The vent slots in a battery lid on a field robot need a guard against stalks and clods. Positions are from the lid's middle, forward and up.

- The lid is flat acrylic; the guard is cemented onto its outside.
- Five upright slots, 4 mm wide and 35 mm tall, stand at 14 mm pitch, centred 50 mm forward at mid-height. At least a third of their area must stay open.
- The lid ends 97.3 mm forward and 35 mm above and below the middle. Its lower front corner is cut along a 45-degree line that starts 76 mm forward on the lower edge.
- A lip in front of the lid stands 3 mm proud of it; nothing should catch beyond that.
- A thumb screw 95 mm back needs room for fingers.
- Sun, soil and splashes.
- Four a year.

Stalks must be stopped without closing the slots. The ribs are 6 mm wide at 14 mm pitch, the same pitch as the slots, so upright ribs could cover every slot. They run at 45 degrees instead. Along a slot they then repeat every 19.8 mm and cover 8.5 mm of it on average, which leaves more than a third of each slot open, wherever the guard is cemented.

A 3 mm rim joins the ribs and gives the cement a continuous edge. The outline follows the lid's front and its cut corner, and starts 6 mm behind the middle, far from the thumb screw. At 3 mm thick the guard lies flush with the lip.

ASA stands the sun and can be cemented to acrylic. The piece is printed flat, without support. The ribs' slight waves are only for looks.

The model, in CadQuery:

```python
"""Grille."""

import cadquery as cq

BAY_L = 200
BAY_H = 70
BAY_WALL = 2.4
BAY_CORNER = 24
HATCH_PLAY = 0.3
HATCH_FRONT = BAY_L / 2 - BAY_WALL - HATCH_PLAY
GRILLE_T, GRILLE_REAR, GRILLE_RIM, RIB_W, RIB_PITCH, RIB_WAVE = 3, -6, 3, 6, 14, (24, 2.5)  # a rib's bows, long and high


def bay_outline(rear=-BAY_L / 2, front=BAY_L / 2, inset=0):
    """The lid's outline between rear and front, moved in by inset; its lower front corner is cut at 45 degrees."""
    low, high, slant = inset - BAY_H / 2, BAY_H / 2 - inset, (BAY_L + BAY_H) / 2 - BAY_CORNER - inset * 2 ** 0.5
    points = [
        (rear + inset, low),
        (slant + low, low),
        (front - inset, front - inset - slant),
        (front - inset, high),
        (rear + inset, high),
        (rear + inset, low),
    ]
    return cq.Sketch().polygon(points).vertices().fillet(max(3 - inset, 0.6)).reset()


def wavy_rib():
    """A strip along y, in six bows to alternate sides."""
    bow, high = RIB_WAVE
    x = RIB_W / 2
    rib = cq.Workplane("XY").moveTo(x, -3 * bow)
    for k in range(-3, 3):
        side = -high if k % 2 else high
        rib = rib.threePointArc((x + side, (k + 0.5) * bow), (x, (k + 1) * bow))
    rib = rib.lineTo(-x, 3 * bow)
    for k in reversed(range(-3, 3)):
        side = -high if k % 2 else high
        rib = rib.threePointArc((-x + side, (k + 0.5) * bow), (-x, k * bow))
    return rib.close().extrude(GRILLE_T)


ends, rib = {"rear": GRILLE_REAR, "front": HATCH_FRONT}, wavy_rib().val()
ribs = (
    cq.Workplane(cq.Plane(((GRILLE_REAR + BAY_L / 2) / 2, 0, 0), (1, 1, 0), (0, 0, 1)))
    .rarray(RIB_PITCH, 1, 7, 1)
    .eachpoint(lambda loc: rib.moved(loc), useLocalCoordinates=True)
)
openings = cq.Workplane("XY").placeSketch(bay_outline(**ends, inset=GRILLE_RIM)).extrude(GRILLE_T).cut(ribs)
grille = cq.Workplane("XY").placeSketch(bay_outline(**ends)).extrude(GRILLE_T).cut(openings)

result = grille
```
